- Gear on the leg crank of a clockwork walking toy. It drives two shafts at once: the governor at 1:5.5 and the arms at 1:2.
- Datum: a shoulder on the crank. The seat beyond it is knurled, 2.4 mm in diameter and 1.3 mm long.
- Governor pinion: 8 leaves, 10.4 mm away. Arm gear: 22 teeth, 13.2 mm away. Both are module 0.4, 20°, profile shift +0.3, with teeth from -0.9 to +1.5 mm.
- A 3.5 mm shaft runs past, 11.2 mm from the crank's axis. Do not touch it.
- Torque up to 12.3 N mm; the wheel must not slip on the crank.
- End play of the shafts: 0.1 mm each way.
- Greased, pressed on by hand, 50,000 a year.

Both ratios fit one wheel of 44 teeth, and both partners are shifted by +0.3. With -0.3 on this wheel, the two centre distances come out right. The shift also makes the wheel smaller: its tips reach 9.08 mm, which leaves 0.37 mm to the passing shaft.

The tooth load is only 12.3/8.8 = 1.4 N, so 0.6 mm mild steel is ample. The partners' teeth are 2.4 mm wide, and the wheel stays within them whatever the end play.

A hole in 0.6 mm sheet would hold the wheel poorly and let it wobble. A collar drawn round the hole makes the bore 1.1 mm long; 0.9 mm of it grips, as the mouth is rounded by 0.2 mm. Its 2.32 mm bore is pressed onto the 2.4 mm knurl until the wheel lies against the shoulder. The rounded mouth goes on first.

The collar is drawn before the teeth are blanked round it, so they run true to the bore.

CAD program (FreeCAD, mm):

```python
"""Second wheel."""

import FreeCAD as App
import Part
from FreeCAD import Vector
from math import acos, cos, degrees, pi, radians, sin, tan

WHEEL_T = 0.6  # stamped wheels
SEAT_D = 2.4
GRIP = 0.08  # interference of stampings that are pressed on
COLLAR_H, COLLAR_LEAD = 0.5, 0.2  # a drawn collar, and the die's round at its mouth
MODULE = 0.4
SHIFT = 0.3
BACKLASH = 0.05
SECOND_TEETH = 44


def polar(radius, angle):
    return Vector(radius * cos(radians(angle)), radius * sin(radians(angle)), 0)


def teeth(count, shift, backlash=BACKLASH):
    """Involute teeth of 20 degrees, one of them on +X."""
    pressure, pitch = radians(20), MODULE * count / 2
    base, root, tip = pitch * cos(pressure), pitch - MODULE * (1.25 - shift), pitch + MODULE * (1 + shift)
    thickness = MODULE * (pi / 2 + 2 * shift * tan(pressure)) - backlash
    foot = max(base, root)
    flank = []
    for radius in (foot + (tip - foot) * part for part in (0, 0.15, 0.5, 1)):
        roll = acos(base / radius)
        flank.append((radius, degrees(thickness / (2 * pitch) + tan(pressure) - pressure - tan(roll) + roll)))
    edges = []
    for k in range(count):
        middle = 360 * k / count
        sides = []
        for side in (-1, 1):
            spline = Part.BSplineCurve()
            spline.interpolate([polar(r, middle + side * half) for r, half in flank])
            lines = [spline.toShape()]
            if foot > root:
                angle = middle + side * flank[0][1]
                lines.append(Part.LineSegment(polar(root, angle), polar(foot, angle)).toShape())
            sides.append(lines)
        # round the tooth: up one flank, over the tip, down the other, along the root
        edges.extend(reversed(sides[0]))
        edges.append(Part.Arc(*(polar(tip, middle + side * flank[-1][1]) for side in (-1, 0, 1))).toShape())
        edges.extend(sides[1])
        edges.append(Part.Arc(*(polar(root, middle + 180 / count + side * (180 / count - flank[0][1])) for side in (-1, 0, 1))).toShape())
    return Part.Face(Part.Wire(edges))


outline = teeth(SECOND_TEETH, -SHIFT)
thick = WHEEL_T
axle = SEAT_D
bore = (axle - GRIP) / 2

wheel = outline.extrude(Vector(0, 0, thick))
wheel = wheel.fuse(Part.makeCylinder((axle - GRIP + thick) / 2, COLLAR_H, Vector(0, 0, thick)))
wheel = wheel.cut(Part.makeCylinder(bore, thick + COLLAR_H + 2, Vector(0, 0, -1))).removeSplitter()
mouth = [
    e for e in wheel.Edges
    if isinstance(e.Curve, Part.Circle) and abs(e.Curve.Radius - bore) < 1e-5 and abs(e.CenterOfMass.z) < 1e-5
]
wheel = wheel.makeFillet(COLLAR_LEAD, mouth)

result = wheel
Part.show(result)
```
